A technician hooks two fingertips behind this grip to draw a server power module from its bay, with up to 100 N. It encloses the front of a steel U whose strip is 0.8 thick and 3.2 high: legs 35.2 mm apart between their middles, cross-bar 16.5 mm ahead of the pivot axis, inside bend radius 3.2. The fan guard's face lies 2.5 mm behind that axis and a finger needs 15 mm in front of it; the folded handle must stay within 20 mm of the axis, and a mains plug beside it limits the width to 41 mm. The material must not feed a fire, and 200,000 are needed a year.

The steel strip is too thin to bear the pull in bending, so the plastic must be the beam. I mould flame-retardant PA6 with 30% glass directly over the steel, which also saves an assembly step.

The bar is 5.2 deep and 5 high. A pull at its middle gives 100 x 35.2/4 = 880 Nmm, and over a section modulus of about 21 mm³, after draft and rounding, that is 42 MPa, moderate for this material. Gating at one end lays the fibres along the bar.

Its rear face is 13.9 ahead of the axis, so a finger has 16.4 mm. The front face is at 19.1, inside the 20 mm limit. The width of 39 leaves 1.5 mm of plastic outside each steel leg and 1.7 inside, with 0.9 above and below.

The mould parts on the middle plane, with 2 degrees of draft each way. Outer corners have a radius of 3 and the edges 0.6, for the fingers.

CAD program (CadQuery, mm):

```python
"""Handle grip."""

import cadquery as cq

T = 0.8  # sheet
EAR_X = 16.7
WASHER = 0.5  # fitted height of the wave washers that keep the handle where it is put (0.3 flat, 1 free)
BAIL_X, BAIL_H, BAIL_REACH = EAR_X + WASHER + T / 2, 3.2, 16.5
GRIP_W, GRIP_LEG, GRIP_BAR, GRIP_H, GRIP_FROM = 39, 4, 5.2, 5, 8.8


def bail_block(offset, r):
    """The area within the bail, offset from its middle line, with rounded lower corners."""
    reach = BAIL_REACH + offset
    return (
        cq.Workplane("XY", origin=(0, -reach, 0))
        .box(2 * (BAIL_X + offset), reach, BAIL_H, centered=(True, False, True))
        .edges("|Z and <Y")
        .fillet(r)
    )


def make_bail():
    return bail_block(T / 2, 5 * T).cut(bail_block(-T / 2, 4 * T))


cored = True

outer_x = GRIP_W / 2
inner_x = outer_x - GRIP_LEG
low_y = -BAIL_REACH - GRIP_BAR / 2
bar_y = GRIP_BAR / 2 - BAIL_REACH

grip = (
    cq.Workplane("XY")
    .moveTo(-outer_x, -GRIP_FROM)
    .lineTo(-outer_x, low_y + 3)
    .tangentArcPoint((3, -3))
    .lineTo(outer_x - 3, low_y)
    .tangentArcPoint((3, 3))
    .lineTo(outer_x, -GRIP_FROM)
    .lineTo(inner_x, -GRIP_FROM)
    .lineTo(inner_x, bar_y + 0.6)
    .tangentArcPoint((-0.6, -0.6))
    .lineTo(0.6 - inner_x, bar_y)
    .tangentArcPoint((-0.6, 0.6))
    .lineTo(-inner_x, -GRIP_FROM)
    .close()
    .extrude(GRIP_H / 2, taper=2)
    .mirror("XY", union=True)
)
grip = grip.faces("<Z or >Z").edges().fillet(0.6)
if cored:
    grip = grip.cut(make_bail())

result = grip
```
